Where a digging arm hinges on its boom, the hinge boss loads the arm's thin side plates. Reinforce each side there.

Datum is the hinge axis, x toward the bucket, y toward the arm's back. The side plate is 9.5 mm thick. Its lower edge lies at y = −57, on the belly plate. From about (−41, −57) its rear edge slopes up and back through (−184, 78). The belly plate bends up along the rear edge too, and stands out 8 mm past the side plate along both edges. The boss is 114.3 mm in diameter and rests on the belly plate. Each side takes up to 120 kN from it, reversing as the arm digs and lifts.

There is 28 mm between the side plate and the fork's pin seat, and a 16 mm collar round the boss must also fit in there. The arm bends hardest near the hinge, so don't end the stiffening abruptly. 80 a year.

On the side plate alone, 120 kN would bear at 120,000 / (9.5 × 114.3) = 110 MPa. An 8 mm S355 plate brings that down to 60 MPa, and together with the 16 mm collar it uses 24 of the 28 mm.

It is plasma cut to follow the arm's lower and rear edges and is welded flat on the side. Along those two edges the belly plate ends flush with its outer face, which leaves no room for a fillet weld. So both edges are bevelled 6 mm at 45° on the outer face, which leaves 1.9 mm square at the root and makes left and right pieces, 40 of each a year. The program builds the right one, as seen looking toward the bucket with the arm's back up; the left one is its mirror image. The side plate's designer is asked to bevel that plate's outer face 7.5 mm at 45° along the same two edges, and to have its seam to the belly ground flush, or this plate won't lie flat. This plate's seam must be ground flush in turn where the collar covers it, or the collar won't lie flat either. The boss hole is 114.7 mm. Since the boss touches the belly plate, the hole would leave no metal below it, so a 55 mm slot opens it to the lower edge. The side plate is slotted alike. Toward the belly the two plates then bear on only 59 mm of the boss's width, at 120,000 / (17.5 × 59) = 116 MPa. The collar's unbroken ring brings that down to 42 MPa, so it must not be left out.

Toward the bucket the plate ends in a fish mouth. One finger runs along the belly to x = 470 and one higher up to x = 400, with the mouth cut back to x = 250. The added stiffness fades out over some 200 mm instead of stopping at one cross weld.

The part in build123d (millimetres):

```python
"""Arm doubler."""

import math
from build123d import *

P8 = 7.94
P10 = 9.53
FIT_UP = 0.2                                       # the welder dresses plasma-cut holes until their piece goes in
ARM_L = 1900
ARM_BOSS_D = 114.3
ARM_BELLY = ARM_BOSS_D / 2 + P10
ARM_HEEL, ARM_TOP, ARM_KINK, ARM_REAR_H = (-45, -ARM_BELLY), (-235, 460), (1500, 85), 295
BRAKE_R = 25
SEAM_BEVEL = 6                                     # the belly plate ends flush with the outer face, so no fillet weld fits there
UP = (Align.CENTER, Align.CENTER, Align.MIN)
ALONG_X = Rot(0, 90, 0)


def polar(r, angle, about=(0, 0)):
    return about[0] + r * math.cos(math.radians(angle)), about[1] + r * math.sin(math.radians(angle))


def heading(a, b):
    return math.degrees(math.atan2(b[1] - a[1], b[0] - a[0]))


class Run:
    """A straight stretch of plate: places are given along it, and to its left."""

    def __init__(self, start, end):
        self.start, self.end, self.angle, self.length = start[:2], end[:2], heading(start, end), math.dist(start[:2], end[:2])

    def at(self, along, left=0):
        return polar(left, self.angle + 90, polar(along, self.angle, self.start))

    def short(self, of_end, left=0):
        return self.at(self.length - of_end, left)

    def beside(self, left):
        return Run(self.at(0, left), self.short(0, left))

    def cross(self, other):
        turn = math.sin(math.radians(other.angle - self.angle))
        return self.at(math.dist(self.start, other.start) * math.sin(math.radians(other.angle - heading(self.start, other.start))) / turn)

    def square(self, along):
        return Run(self.at(along), self.at(along, -1))

    def place(self, along, left=0):
        return Pos(*self.at(along, left)) * Rot(0, 0, self.angle)

    def across(self, along, left=0):
        """For a cross plate: its y to the left of the run, its thickness along it."""
        return self.place(along, left) * ALONG_X


def turn_at(before, corner, after):
    return (heading(corner, after) - heading(before, corner) + 180) % 360 - 180


def parallel(path, left):
    """A path of (x, y) and (x, y, radius), moved to its left."""
    runs = [Run(a, b).beside(left) for a, b in zip(path, path[1:])]
    corners = [(*p.cross(q), c[2] - math.copysign(1, turn_at(a, c, b)) * left) for p, q, a, c, b in zip(runs, runs[1:], path, path[1:], path[2:])]
    return [runs[0].start, *corners, runs[-1].end]


def profile(corners):
    """A face through corners (x, y), rounded where a radius is given as well."""
    clockwise = sum(a[0] * b[1] - a[1] * b[0] for a, b in zip(corners, corners[1:] + corners[:1])) < 0
    with BuildSketch() as sketch:
        Polygon(*[c[:2] for c in (corners[::-1] if clockwise else corners)], align=None)
        for x, y, r in [c for c in corners if len(c) == 3]:
            fillet(sketch.vertices().sort_by_distance((x, y, 0))[0], r)
    return sketch.sketch


def plate(outline, t, holes=()):
    """A flat plate on z = 0, with through holes (x, y, diameter)."""
    with BuildPart() as part:
        extrude(outline, amount=t, dir=(0, 0, 1))
        for x, y, d in holes:
            with Locations((x, y, 0)):
                Cylinder(d / 2, t, align=UP, mode=Mode.SUBTRACT)
    return part.part


def rectangle(x0, y0, x1, y1, r=0):
    return profile([(x, y, r) if r else (x, y) for x, y in ((x0, y0), (x1, y0), (x1, y1), (x0, y1))])


ARM_BACK, ARM_FLOOR = Run(ARM_TOP, ARM_KINK), Run(ARM_HEEL, (ARM_L, -ARM_BELLY))
ARM_CHIN = Run(ARM_HEEL, ARM_BACK.at(0, -ARM_REAR_H))
ARM_BELLY_PATH = [ARM_FLOOR.end, (*ARM_HEEL, BRAKE_R + P10), (*ARM_CHIN.end, BRAKE_R + P10), ARM_BACK.at(0, -P10)]


def arm_plate(outline, t, holes=(), bevel=0):
    """The elbow boss lies on the belly, so its hole opens to that edge."""
    with BuildPart() as part:
        add(plate(profile(outline), t, holes))
        if bevel:      # the outer face's lower and rear edges, round the heel; the far side's plate is the mirror image
            chamfer([e for e in part.edges() if e.center().Z > t - 1 and e.center().X < 300 and e.center().Y < 50], bevel)
        Cylinder(ARM_BOSS_D / 2 + FIT_UP, t, align=UP, mode=Mode.SUBTRACT)
        extrude(rectangle(-25, -ARM_BELLY, 30, 0), amount=t, mode=Mode.SUBTRACT)
    return part.part


low, heel = parallel(ARM_BELLY_PATH, -P10)[:2]

result = arm_plate([(470, low[1]), heel, ARM_CHIN.at(200, -P10), (-80, 290, 60), (400, 215), (400, 195), (190, 90, 45), (470, low[1] + 20)], P8,
                   bevel=SEAM_BEVEL)
```
